A 5-inch propeller for a freestyle quadcopter, turning anticlockwise seen from above. Each aircraft has two, so we need 6,000 a year, plus spares, since they break often.

- Thrust: 13.4 N at about 28,000 rpm. The motor gives 0.164 N m at most.
- It sits on a flat face 11 mm across, on an M5 shaft that stands 13.5 mm above that face. A flanged nut 6.5 mm high and 10.6 mm across clamps it with 800 N, and the shaft must reach through the nut.
- The motor's top falls away outside the seat and lies 1.5 mm lower at its 28 mm rim.
- The aircraft's body comes within 66.7 mm of the axis.
- Our moulding shop fills no general wall under 1 mm; only a short taper at an edge may be thinner.

Frequent breakage calls for a cheap, tough part, so it is injection moulded in polycarbonate.

Three blades have a pitch of 109 mm over their outer quarter. I estimate 0.15 N m at 28,000 rpm, inside the motor's 0.164; thrust and torque are to be tested. The sections are aerofoils with a round nose. Thickness falls from 2.4 mm at the root to 1.2 mm at the tip. The tail starts at 0.4 mm and swells to the 1.1 mm wall within 1.2 mm, which keeps the edge fine and still fills.

A blade of about 1 g, centred 31 mm out, pulls 0.001 x 0.031 x 2932² = 266 N. Over some 19 mm² near the root that is 14 MPa; bending by thrust adds about 4.5 x 36 / 4 = 41 MPa. Together that is 55 MPa, only 5 under polycarbonate's 60, so the first mouldings are to be spun at full speed behind a shield before they fly.

The hub is 7 mm high: with the 6.5 mm nut it uses the shaft's 13.5 mm exactly. Six small cores from below lighten it. Bore, cores and rim are drafted. Above and between the blades the upper mould half forms the rim, which narrows upward by 2° a side. Below the blades the lower half forms it, and there the same taper would be an undercut of up to 0.2 mm. So the rim below each blade is cut back to 13.2 mm across at the foot, widening upward by 1° a side; that leaves 1.1 mm outside the cores.

The part in CadQuery (millimetres):

```python
"""Propeller CCW."""

from math import pi, radians, tan
import cadquery as cq

DRAFT = 1
PROP_D, PROP_PITCH, BLADES = 127, 109, 3
HUB_D, HUB_H, HUB_BORE = 13.8, 7, 5.02
HUB_CORE_D, HUB_CORE_PCD, HUB_CORE_DEPTH = 1.8, 9.2, 4.5
RIM_FOOT_D = 13.2  # the hub's foot below the blades, where the lower mould half forms the rim
RIM_CUT = [(-4.9, 0), (5.2, 0), (5, 6.2), (-4.8, 1)]  # seen along a blade: a little wider than its root, with the sloping top inside it
BLADE_TAIL, BLADE_CAMBER = 0.4, 0.04  # the thickness of the trailing edge, and the camber as a share of the chord
BLADE_WALL, BLADE_TAPER = 1.1, 1.2  # the tail swells to the mould's least wall within this length, and the tips are no thinner
AEROFOIL = [(0.18, 0.7), (0.38, 0.9), (0.58, 1), (0.74, 0.98), (0.87, 0.83), (0.96, 0.5)]
BLADE = [(4, 4.4, -4.2, 3.4, 4.2, 2.4), (9, 5.9, -5.3, 3.5, 5.2, 2), (15, 6.9, -6.7, 3.5, 5.7, 1.8), (22, 7.6, -7.4, 3.5, 5.8, 1.6), (30, 7.9, -7.1, 3.4, 5.5, 1.45),
         (39, 7.4, -6, 3.1, 4.6, 1.3), (48, 5.8, -4.4, 2.6, 4, 1.25), (56, 3.9, -3.4, 2.1, 4, 1.2), (61, 2.2, -2.8, 1.7, 4, 1.2), (PROP_D / 2 - 0.1, 0.4, -2.4, 1.5, 4, 1.2)]


def camber_point(row, hand, share):
    """A point of the camber line, from the trailing (0) to the leading edge (1); over the outer quarter the chord lies on the pitch helix."""
    r, lead, trail, height, most, _ = row
    width = lead - trail
    rise = min(most, width * PROP_PITCH / (2 * pi * r))
    return cq.Vector(r, hand * (trail + width * share), height + rise * (share - 0.5) + 4 * BLADE_CAMBER * width * share * (1 - share))


def blade_section(row, hand):
    """One curve runs from the trailing edge over the back, round the nose and home along the face."""
    chord = camber_point(row, hand, 1) - camber_point(row, hand, 0)
    taper, wall = min(BLADE_TAPER / chord.Length, 0.4), BLADE_WALL * chord.Length / abs(chord.y)
    depths = [(0, BLADE_TAIL), (taper, wall), *((taper + (1 - taper) * share, max(row[5] * full, wall if share < 0.5 else 0)) for share, full in AEROFOIL)]
    back, face = ([camber_point(row, hand, share) + cq.Vector(0, 0, way * depth / 2) for share, depth in depths] for way in (1, -1))
    points = [*back, camber_point(row, hand, 1), *face[::-1]]
    curve = cq.Edge.makeSpline(points, parameters=[float(i) for i in range(len(points))])
    return cq.Wire.assembleEdges([curve, cq.Edge.makeLine(face[0], back[0])])


def hub_hollows():
    """The bore and six lightening holes, all drafted toward the underside."""
    bore = cq.Workplane(obj=cq.Solid.makeCone(HUB_BORE / 2 + 0.07, HUB_BORE / 2, HUB_H))
    core = cq.Solid.makeCone(HUB_CORE_D / 2, HUB_CORE_D / 2 - 0.1, HUB_CORE_DEPTH)
    cores = cq.Workplane("XY").polarArray(HUB_CORE_PCD / 2, 0, 360, 2 * BLADES).eachpoint(lambda loc: core.moved(loc))
    return bore.union(cores)


def rim_relief(hand):
    """What is cut from the hub's rim below one blade, so that the rim there widens upward and leaves the lower mould half."""
    foot = cq.Workplane(obj=cq.Solid.makeCone(RIM_FOOT_D / 2, RIM_FOOT_D / 2 + HUB_H * tan(radians(DRAFT)), HUB_H))
    return (
        cq.Workplane("YZ")
        .polyline([(hand * y, z) for y, z in RIM_CUT])
        .close()
        .extrude(HUB_D)
        .cut(foot.rotate((0, 0, 0), (0, 0, 1), 60))
    )


def propeller(hand):
    blade = cq.Workplane(obj=cq.Solid.makeLoft([blade_section(row, hand) for row in BLADE]))
    relief = rim_relief(hand)
    angles = [i * 360 / BLADES for i in range(BLADES)]
    prop = (
        cq.Workplane(obj=cq.Solid.makeCone(HUB_D / 2, HUB_D / 2 - HUB_H * tan(radians(2 * DRAFT)), HUB_H))
        .rotate((0, 0, 0), (0, 0, 1), 60)
        .edges(">Z")
        .chamfer(0.3)
    )
    for angle in angles:
        prop = prop.cut(relief.rotate((0, 0, 0), (0, 0, 1), angle))  # before the blades, which cover the top of the cut
    for angle in angles:
        prop = prop.union(blade.rotate((0, 0, 0), (0, 0, 1), angle))
    return prop.cut(hub_hollows())


result = propeller(1)
```
